Where the power cores enter a servo motor, a cable hood must be sealed to a flat aluminium face against water jets and oil splash, at about 94 °C. From the middle of the joint, x runs across and y to the rear. The hood is 21 × 26 mm with 2.2 mm corners and presses on a rim 1.5 mm wide. Two stops of 4.4 mm diameter at (±7.2, 2) hold it 1.2 mm off the face. An earth boss of 6.2 mm rises at (2.4, 8). Three cores of 1.6 mm pass through a drilled 7 mm hole at (−4.5, 8.3), in a wall 3.0 mm thick at its thinnest, and must not chafe on its edge. A 2 mm pin hole at (0, −4) needs covering too. One goes in each of 100,000 motors a year.

The joint needs a sheet, and the cores need a lining for their hole, so one rubber piece does both. NBR resists the oil. Compression moulding forms the collar together with the sheet, which cutting from flat stock could not.

The sheet is 1.5 mm thick. The stops let it close to 1.2 mm, a 20% squeeze that does not depend on how hard the screws are driven. It follows the hood's outline and fits closely round both stops, with 1.1 mm of rubber left outside them. The earth boss passes through a 6.4 mm hole. Over the pin the sheet is unbroken.

The collar is 7 mm outside and 5 mm inside, enough for three 1.6 mm cores side by side in a bundle. It is 2.9 mm long, so it does not stand into the motor where the wall is thinnest. The motor's bore is round, so the wall grows to 4.2 mm across the hole, and on that side the last 1.3 mm is bare. The collar's 1 mm of rubber keeps the cores off the edge there: a core must lean 37° to touch it, and the straight run to its terminal leans about 23°. It also holds the gasket in place while the hood goes on.

CAD program (CadQuery, mm):

```python
"""Power gasket."""

import cadquery as cq

HOOD_W = 21
STOP_D = 4.4
GASKET_T = 1.5
COLLAR_T = 1
POWER_L = 26
POWER_R = 2.2
POWER_SCREW = (7.2, 2)
POWER_WAY, POWER_WAY_D, POWER_COLLAR_L = (-4.5, 8.3), 7, 2.9
EARTH_POINT = (2.4, 8)
EARTH_BOSS_D = 6.2
POWER_SCREWS = [(side * POWER_SCREW[0], POWER_SCREW[1]) for side in (1, -1)]

plan = (
    cq.Workplane("XY")
    .box(HOOD_W, POWER_L, GASKET_T, centered=(True, True, False))
    .edges("|Z")
    .fillet(POWER_R)
)
collar = (
    cq.Workplane("XY")
    .pushPoints([POWER_WAY])
    .circle(POWER_WAY_D / 2)
    .extrude(-POWER_COLLAR_L)
)
gasket = (
    plan.union(collar)
    .faces(">Z")
    .workplane(origin=(0, 0, GASKET_T))
    .pushPoints(POWER_SCREWS)
    .hole(STOP_D)
    .pushPoints([POWER_WAY])
    .hole(POWER_WAY_D - 2 * COLLAR_T)
    .pushPoints([EARTH_POINT])
    .hole(EARTH_BOSS_D + 0.2)
)

result = gasket
```
